Four of these on each transplanter, 4,000 a year, carry the posts of the seedling racks out beyond the frame. Measure from the machine's centre plane. The frame rail's top spans 260 to 300. The post is a vertical 32 mm tube at 615, and a fore-and-aft M8 bolt, only snug, secures it. An 8 mm cap, welded onto the outrigger's outer end, holds an M8 pinch screw that presses on the post. The plastic floor lies exactly 30 above the rail top and is held by M6 screws at 332 and 440. At 470 one of the four also takes a fore-and-aft M8 bolt for the silencer, so make all four alike. Loads: 1,000 N down at the post when someone stands there, together with 120 N m sideways from the post. It is washed often.

Rail top and floor leave 30 mm of height, so I lay a 50 x 30 x 3 box section flat between them and saw it to length. It starts at the rail's inner edge and is welded across the full 40 of its top. It ends 26 beyond the post's axis.

The post passes through a 32.5 mm hole in both the upper and lower wall, which makes a socket 30 deep. Its 0.5 of play would let the post lean by 1 in 60, so the pinch screw takes it up. The worst section is the first floor-screw hole, at 332: 283 N m from the load and 120 from the post, on about 3.4 cm3, give some 120 MPa. I choose S355 for the margin, as people also jump.

The upper wall has 9 mm holes for rivet nuts, since 3 mm is thin for an M6 thread. The silencer's hole is 14.25, to take a sleeve that keeps its bolt from crushing the section.

The part in CadQuery (millimetres):

```python
"""Rack outrigger. z runs outward from the machine's centre plane and y is up, so here REAR points up and LEFT fore and aft."""

import cadquery as cq

CLEAR = {3: 3.4, 4: 4.5, 5: 5.5, 6: 6.6, 8: 9, 10: 11, 12: 13.5, 16: 17.5}
RIVET_HOLE = 9
POST_X, POST_Y = 615, (-560, -160)
TAB_X, MAT_X = 332, 440
POST = {"type": "tube", "d": 32, "wall": 2}
RAIL, BEARER = {"type": "box", "w": 40, "h": 80, "wall": 4, "r": 6}, {"type": "box", "w": 50, "h": 30, "wall": 3, "r": 4}
FRAME_X = 280
FRAME_IN = FRAME_X - RAIL["w"] / 2
CRUSH = {8: {"type": "tube", "d": 14, "wall": 2.5}, 12: {"type": "tube", "d": 20, "wall": 3}}  # sleeves where bolts clamp a box section
SLEEVE_HOLE = {bolt: tube["d"] + 0.25 for bolt, tube in CRUSH.items()}
MUFFLER_AT = (470, POST_Y[0], 575)
RIVET_NUTS = {"Rack outrigger": (TAB_X, MAT_X)}


def rounded_bar(w, h, r, start, end):
    return (
        cq.Workplane("XY", origin=(0, 0, start))
        .rect(w, h)
        .extrude(end - start)
        .edges("|Z")
        .fillet(r)
    )


def bearer(start, end, nuts=(), section=BEARER):
    """A length of the flat box section, with holes for rivet nuts in its top wall."""
    w, h, wall, r = section["w"], section["h"], section["wall"], section["r"]
    body = rounded_bar(w, h, r, start, end).cut(
        rounded_bar(w - 2 * wall, h - 2 * wall, r - wall, start, end)
    )
    if nuts:
        body = body.cut(
            cq.Workplane("XZ").pushPoints([(0, z) for z in nuts]).circle(RIVET_HOLE / 2).extrude(-20)
        )
    return body


def cross_holes(heights, d, reach=45):
    return cq.Workplane("YZ").pushPoints([(0, z) for z in heights]).circle(d / 2).extrude(reach, both=True)


post_hole = cq.Workplane("XZ").center(0, POST_X).circle((POST["d"] + 0.5) / 2).extrude(20, both=True)

result = (
    bearer(FRAME_IN, POST_X + 26, RIVET_NUTS["Rack outrigger"])
    .cut(post_hole)
    .cut(cross_holes([POST_X], CLEAR[8]))
    .cut(cross_holes(MUFFLER_AT[:1], SLEEVE_HOLE[8]))
)
```
